A drag chain feeds the carriage of a welding machine along a 12 m bed. Over half the bed its lower run lies in trays. Over the other half there is no lower run, and the upper run would drop to the tray floor. We need a support that carries it there at the height of the lower run.

- Chain: 170 mm wide, 42 mm high, about 6 kg/m with its lines. It slides lengthwise at up to 500 mm/s.
- Trays: three in a row, each 1,930 mm long with 5 mm between them, 180 mm wide inside, with walls 110 mm high. They are steel, welded to the bed.
- Sliding surface: 42 mm above the tray floor.

Expect grinding dust and some spatter. 120 a year.

The chain needs a smooth, level top 42 mm above the tray floor, and little strength: 6 kg/m is only 60 N per metre. A channel bent from 2 mm S235 sheet and laid with its open side down does this. The two legs set the height, so no separate supports are needed.

It is 42 mm high outside, so its top lies level with the top of the chain's lower run. It is 160 mm wide, so it drops into the 180 mm tray with 10 mm to spare on each side. The 170 mm chain overhangs it by 5 mm a side. The bends leave a 5 mm outside radius along both top edges, so the chain meets no sharp edge there. It does slide across the cut ends, and square ones could catch its links. So the outside edge of both ends is rounded to 1 mm, over the top and down the legs, before the channel is welded in.

Each channel is 1,930 mm long, the same as its tray, so none spans a gap between trays. The blank is a plain rectangle with two bends and no holes. Mild steel welds straight to the tray, but not along the outsides of the legs: the gap there is 10 mm wide and over 100 mm deep, too narrow for a torch. Weld the inside corner of each leg over about 20 mm at both open ends. Do this before the tray goes into the bed, where only 5 mm is left between one tray and the next. The model still lacks these welds.

CAD program (CadQuery, mm):

```python
"""Glide channel. Beyond the chain's fixed end, its upper run slides on this at the height of the lower run."""

import cadquery as cq

X_TRAY_L = 1930
X_CHAIN_WIDTH, X_CHAIN_HEIGHT = 170, 42
HOOD_T = 2

radius = 1.5 * HOOD_T
w, h = X_CHAIN_WIDTH / 2 - 5, X_CHAIN_HEIGHT

inner = (
    cq.Workplane("XY")
    .box(X_TRAY_L, 2 * (w - HOOD_T), h - HOOD_T, centered=(True, True, False))
    .edges("|X and >Z")
    .fillet(radius)
)
channel = (
    cq.Workplane("XY")
    .box(X_TRAY_L, 2 * w, h, centered=(True, True, False))
    .edges("|X and >Z")
    .fillet(radius + HOOD_T)
    .cut(inner)
    .edges("|Y and >Z")
    .fillet(1)  # the chain slides across both ends; the rounding runs on down the legs
)

result = channel
```
